Eight of these form a stiff frame round the top opening of an octagonal sheet-metal cover. The cover's inner faces lie 273.5 mm from its centre. A flat ledge inside lies 15 mm below the top edge, and the frame should fill that height and end flush. A loose lid, octagonal and 251.5 mm from centre to flat, drops in beside the frame and needs 1 to 2 mm of play. People lean on the edge and lift the lid in and out, so it must be smooth and must not dent. Make 480 a year.

Between sheet and lid there are 22 mm. A bar 20 mm wide leaves the lid 2 mm of play, and 15 mm of height fills the space from ledge to top edge. Rectangular tube with a 1.5 mm wall gives that section with far less weight than solid bar, and its rounded corners suit a hand.

Eight bars close an octagon, so each end is mitred at 22.5 degrees. The bar's centre line lies 263.5 mm from the middle, where a side is 2 x 263.5 x tan 22.5° = 218.3 mm long. I cut it 0.4 mm shorter, so the last bar still drops in and the weld has a gap to fill.

At 480 a year, one saw setting serves them all: the bars are identical and need no holes. They are welded to the ledge and, along the top, to the sheet. The tube's corner radius of 2.25 mm leaves a groove behind the sheet's edge there; the seam fills it and is ground flush, so that the edge is smooth to lean on. Then they are painted with the cover.

The part in FreeCAD (millimetres):

```python
"""Rim bar, centred on the origin: X runs along it, +Y points out to the cover's sheet, Z is up."""

import math
import FreeCAD as App
import Part
from FreeCAD import Vector

COVER_R = 275
SHEET = 1.5
RIM_W, RIM_H, MITRE_GAP = 20, 15, 0.4
RIM_L = 2 * (COVER_R - SHEET - RIM_W / 2) * math.tan(math.pi / 8) - MITRE_GAP


def rounded_bar(width, height, radius):
    """A bar along X, centred on the origin, with its long edges rounded."""
    box = Part.makeBox(2 * RIM_L, width, height, Vector(-RIM_L, -width / 2, -height / 2))
    return box.makeFillet(radius, [e for e in box.Edges if e.Length > RIM_L])


lean = math.tan(math.pi / 8) * RIM_W
tube = rounded_bar(RIM_W, RIM_H, 1.5 * SHEET).cut(
    rounded_bar(RIM_W - 2 * SHEET, RIM_H - 2 * SHEET, 0.5 * SHEET)
)
outline = Part.makePolygon([
    Vector(lean - RIM_L / 2, -RIM_W, -RIM_H),
    Vector(RIM_L / 2 - lean, -RIM_W, -RIM_H),
    Vector(RIM_L / 2 + lean, RIM_W, -RIM_H),
    Vector(-RIM_L / 2 - lean, RIM_W, -RIM_H),
    Vector(lean - RIM_L / 2, -RIM_W, -RIM_H),
])
bar = tube.common(Part.Face(outline).extrude(Vector(0, 0, 2 * RIM_H)))

result = bar
Part.show(result)
```
